This part carries a switch mechanism's steel guard on the front of a breaker. Origin: centre of the breaker's face; x right, y up, heights from the face.

- Breaker: M4 screws at x ±17.5, y ±60.5 run through to the earthed chassis. A boss 32 × 62 mm stands in the middle, and a raised pad at x 17.5 to 33, y −24 to −6. Both must stay uncovered.
- Terminals: keys must reach clamp screws at x 0 and ±35, y ±70. The outer wells are 17 mm wide.
- Guard: at the bottom a tongue 34 mm wide and 2 mm thick hooks in at y −87, its underside 5.8 mm up. At the top an M4 screw holds it at x 0, y 90. The guard is painted, and this screw's serrated head bites through the paint. Its side flange, at x 36 to 38, y −53 to 62, comes down to 2 mm.

A pull on the cabinet door lifts the guard with about 220 N at x 37, y −15. The guard must be earthed through this part. Indoor cabinet, 3,000 a year.

The guard hooks in at one end and is screwed at the other, so the base is a flat plate with one lip bent up at the bottom. It is 2 mm S355MC, laser-cut, bent and tapped, since 3,000 a year hardly justify a die. Zinc plating leaves a conducting surface, so the guard is earthed through its serrated screw, the plate and the breaker screws.

The plate is 52 mm wide at its ends, which lets a key reach the outer clamp screws. Two 9 mm holes let a key through to the middle ones. Between the ends it widens to x 38 and supports the guard's side flange. One joined window clears boss and pad by 0.5 mm.

The lip has a slot of 34.4 × 3.4 mm for the tongue. Of the 220 N, the tongue takes 220 × 105 / 177 = 130 N. At the lower screw holes this bends the plate with 130 × 26.5 / (43 × 2² / 6) = about 120 MPa on average. The pull is off centre, beyond the tongue's right end, so the right half takes nearly all of it: 130 × 26.5 / (21.5 × 2² / 6) = about 240 MPa. DC01 is sure to bear only 140 MPa, so a plate of it might stay bent. The steel is therefore S355MC, which yields at 355 MPa; the off-centre pull is still to be tested. The guard's screw has an M4 thread cut straight in the plate.

CAD program (FreeCAD, mm):

```python
"""Operator base. The breaker's face, on which the plate lies, is at z = 87."""

import math

import FreeCAD as App
import Part
from FreeCAD import Vector


def four(u, v):
    return [(-u, -v), (u, -v), (-u, v), (u, v)]


SHEET = 2  # S355MC; the door's pull might bend DC01 for good
PLAY = 0.2
CLEAR = {2.9: 3.2, 3: 3.4, 3.5: 3.8, 4: 4.5, 5: 5.5, 6: 6.6}  # clearance holes
STANDOFF_PITCH = 121
CASE_H = 87
STEP_Y = -54
POLE_PITCH = 35
MOUNT_SCREWS = four(POLE_PITCH / 2, STANDOFF_PITCH / 2)
BOSS_HALF = 16
BOSS_L = 62
LAND_X, LAND_Y = (17.5, 33), (-24, -6)  # the breaker's raised pad
LUG_Y = 70
OPERATOR_X, OPERATOR_Y, OPERATOR_LIP, OPERATOR_SCREW = (-26, 38), (-87, 97), 99, (0, 90)
KEY_HOLE, OPERATOR_SHOULDER = 9, 63  # let a key reach the lugs' clamp screws
GUARD_T = 2
GUARD_TONGUE = 17
GUARD_TONGUE_Z = 92.8


def block(x0, x1, y0, y1, z0, z1, radius=0):
    """A box between coordinates; radius rounds its upright edges."""
    box = Part.makeBox(x1 - x0, y1 - y0, z1 - z0, Vector(x0, y0, z0))
    if radius:
        box = box.makeFillet(radius, [e for e in box.Edges if e.BoundBox.ZLength > (z1 - z0) / 2])
    return box


def discs(d, *centres):
    """Cylinders through the sheet."""
    return [Part.makeCylinder(d / 2, SHEET, Vector(x, y, CASE_H)) for x, y in centres]


def folded(x, y0, y1, z0, z1, thickness, radius):
    """The section of a sheet bent up at y0, from its outer sizes and its inner radius."""
    outer = radius + thickness
    yc, zc = y0 + outer, z0 + outer

    def on_bend(r):
        return Vector(x, yc - r * math.sqrt(0.5), zc - r * math.sqrt(0.5))

    a, b = Vector(x, y1, z0), Vector(x, yc, z0)
    c, d = Vector(x, y0, zc), Vector(x, y0, z1)
    e, f = Vector(x, y0 + thickness, z1), Vector(x, y0 + thickness, zc)
    g, h = Vector(x, yc, z0 + thickness), Vector(x, y1, z0 + thickness)
    curves = [
        Part.LineSegment(a, b),
        Part.Arc(b, on_bend(outer), c),
        Part.LineSegment(c, d),
        Part.LineSegment(d, e),
        Part.LineSegment(e, f),
        Part.Arc(f, on_bend(radius), g),
        Part.LineSegment(g, h),
        Part.LineSegment(h, a),
    ]
    return Part.Face(Part.Wire([curve.toShape() for curve in curves]))


(left, right), (low, high), top = OPERATOR_X, OPERATOR_Y, CASE_H + SHEET
section = folded(left, low - SHEET / 2, high, CASE_H, OPERATOR_LIP, SHEET, radius=1)
base = section.extrude(Vector(right - left, 0, 0))

cuts = [
    block(-left, right, low - SHEET, STEP_Y, CASE_H, OPERATOR_LIP),
    block(-left, right, OPERATOR_SHOULDER, high, CASE_H, top),
    block(-BOSS_HALF - 0.5, BOSS_HALF + 0.5, -BOSS_L / 2 - 0.5, BOSS_L / 2 + 0.5, CASE_H, top, 3),
    *discs(CLEAR[4], *MOUNT_SCREWS),
    block(0, LAND_X[1] + 0.5, LAND_Y[0] - 0.5, LAND_Y[1] + 0.5, CASE_H, top, 2),
    *discs(KEY_HOLE, (0, -LUG_Y), (0, LUG_Y)),
    *discs(4, OPERATOR_SCREW),
    block(-GUARD_TONGUE - PLAY, GUARD_TONGUE + PLAY, low - SHEET, low + SHEET,
          GUARD_TONGUE_Z - 3 * PLAY, GUARD_TONGUE_Z + GUARD_T + 4 * PLAY),
]
for tool in cuts:
    base = base.cut(tool)

result = base.removeSplitter()
Part.show(result)
```
